A waffle maker that is turned over in use rests on each face on one round foot and on this part, which has to give the two other points of contact. Take the middle of the shell as x 0 and the joint between the halves as z 0, in mm. The shell is 126 wide here, with upright sides, rounded shoulders and a crown at z 45.5. In the middle it has a cup of 6.6 diameter with its floor at z 40.5, and a 3.4 hole through that floor for a 2.9 screw from inside. The foot touches the worktop at z 51, 147.5 further along. The part may have to carry all of a 100 N push and the appliance's 15 N. It gets warm and greasy; 120,000 a year.

Two points well apart and one screw in the middle are what the shell allows. The bar is injection moulded in PA6-GF30, stiff enough to be slim and coloured right through.

It arches over the crown, 3 mm thick in the middle, and rises to z 51 only at its ends, between about 42 and 55 mm from the middle. The middle stays 2.5 mm clear of the worktop, so the bar cannot rock on it. The ends stand on the shell's shoulders, so the 115 N goes straight down as compression and does not bend the arch.

A spigot of 6.3 mm enters the cup and takes the screw. Ears 11 mm wide, with legs down to z 27, lie against both sides and keep the bar from turning about that screw. The thick ends are cored from the hidden side, which leaves 2.5 mm under the contact faces and avoids sink marks.

The model, in OpenSCAD:

```openscad
// Stand bar.

$fn = 96;

HALF = 63;
FACE = 45.5;
STAND = 51;
WALL = 2.5;
DRAFT = 1.5;
PLAY = 0.3;
ARCH = [[0, 0], [0.01, 0.3], [0.03, 0.67], [0.18, 0.95], [0.53, 1], [0.9, 1]]; // in from the side and up, in heights
BAR_W = 9;
BAR_MID = 48.5;
BAR_RISE = [28, 42];
BAR_END = 55;
EAR_X = 66.5;
EAR_Z = 35;
LEG_Z = 27;
CUP_D = 6.6; // seat of the stand bar's spigot
CUP_Z = 40.5;
SMALL_PILOT = 2.6;

root = BAR_END - 1.5;
eps = 0.01;

// A block of w x l at z0 that narrows toward z1.
module block(x, y, w, l, z0, z1, r = 0, taper = DRAFT) {
    h = abs(z1 - z0);
    inset = h * tan(taper);
    translate([x, y, z0])
        mirror([0, 0, z1 < z0 ? 1 : 0])
            if (r > 0)
                hull()
                    for (i = [-1, 1], j = [-1, 1])
                        translate([i * (w / 2 - r), j * (l / 2 - r), 0])
                            cylinder(h = h, r1 = r, r2 = r - inset);
            else
                linear_extrude(height = h, scale = [1 - 2 * inset / w, 1 - 2 * inset / l])
                    square([w, l], center = true);
}

// A plate through corners [x, z], as deep as the stand bar's blank.
module outline(corners, depth = 2 * BAR_W) {
    rotate([90, 0, 0])
        linear_extrude(height = depth, center = true)
            polygon(corners);
}

// Arc of radius r that rounds the corner p between its neighbours a and b.
function fillet(a, p, b, r) =
    let (
        u = (a - p) / norm(a - p),
        v = (b - p) / norm(b - p),
        half = acos(u * v) / 2,
        mid = (u + v) / norm(u + v),
        centre = p + mid * r / sin(half),
        start = atan2(-mid[1], -mid[0]),
        turn = -sign(cross(u, v)) * (90 - half)
    )
    [for (t = [-1 : 1 / 8 : 1]) centre + r * [cos(start + t * turn), sin(start + t * turn)]];

// Point at t of a clamped uniform cubic B-spline, by de Boor's recursion.
function knot(i, spans) = min(max(i - 3, 0), spans);
function spline(points, t, i, level = 3) =
    level == 0 ? points[i] :
    let (
        spans = len(points) - 3,
        low = knot(i, spans),
        a = (t - low) / (knot(i + 4 - level, spans) - low)
    )
    (1 - a) * spline(points, t, i - 1, level - 1) + a * spline(points, t, i, level - 1);

// Points along the uniform cubic B-spline with these control points.
function smooth(points, steps = 32) =
    let (spans = len(points) - 3)
    concat(
        [for (s = [0 : spans - 1], k = [0 : steps - 1]) spline(points, s + k / steps, s + 3)],
        [points[len(points) - 1]]
    );

// The shell's section under the stand bar.
module saddle() {
    right = [for (p = ARCH) [HALF - p[0] * FACE, p[1] * FACE]];
    left = [for (i = [len(right) - 1 : -1 : 0]) [-right[i][0], right[i][1]]];
    outline(smooth(concat(right, left)), 6 * STAND);
}

// A drafted web of the stand bar.
module web(thickness, z0, z1, corners) {
    intersection() {
        outline(corners);
        block(0, 0, 3 * HALF, thickness, z0, z1, taper = 1);
    }
}

// Half of the bar's profile, just past the middle so that the halves overlap.
module blank() {
    foot = [EAR_X - 6, EAR_Z];
    end = [BAR_END, STAND];
    top = [BAR_RISE[1], STAND];
    rise = [BAR_RISE[0], BAR_MID];
    middle = [-eps, BAR_MID];
    outline(concat(
        [[-eps, EAR_Z], foot],
        fillet(foot, end, top, 1.5),
        fillet(end, top, rise, 10),
        fillet(top, rise, middle, 20),
        [middle]
    ));
}

module core() {
    intersection() {
        translate([0, 0, -WALL]) blank();
        block(43, 0, 21, BAR_W - 4.4, EAR_Z, STAND, 1);
    }
}

module spigot() {
    h = BAR_MID - 1 - CUP_Z;
    r = (CUP_D - PLAY) / 2;
    translate([0, 0, CUP_Z])
        cylinder(h = h, r1 = r - h * tan(DRAFT), r2 = r);
}

module pilot() {
    translate([0, 0, CUP_Z - eps])
        cylinder(h = STAND - CUP_Z + eps, d = SMALL_PILOT);
}

module half_bar() {
    difference() {
        union() {
            intersection() {
                blank();
                block(0, 0, 3 * HALF, BAR_W + 0.5, EAR_Z, STAND + 1, taper = 1);
            }
            // ear, with a rib above it and a leg against the shell's side
            block(EAR_X - 6, 0, 12, BAR_W + 2, EAR_Z, EAR_Z + WALL, 3);
            web(2, EAR_Z, STAND, [
                [root, EAR_Z + 1],
                [EAR_X - 1, EAR_Z + 1],
                [EAR_X - 1.2, EAR_Z + WALL + 1],
                [root, STAND - 1]
            ]);
            web(4.4, EAR_Z + eps, LEG_Z - 1, [
                [root, EAR_Z + eps],
                [root, LEG_Z],
                [HALF, LEG_Z],
                [EAR_X, EAR_Z],
                [EAR_X - eps, EAR_Z + eps]
            ]);
        }
        saddle();
        core(); // cored
    }
}

difference() {
    union() {
        for (side = [0, 1])
            mirror([side, 0, 0]) half_bar();
        spigot();
    }
    pilot();
}
```
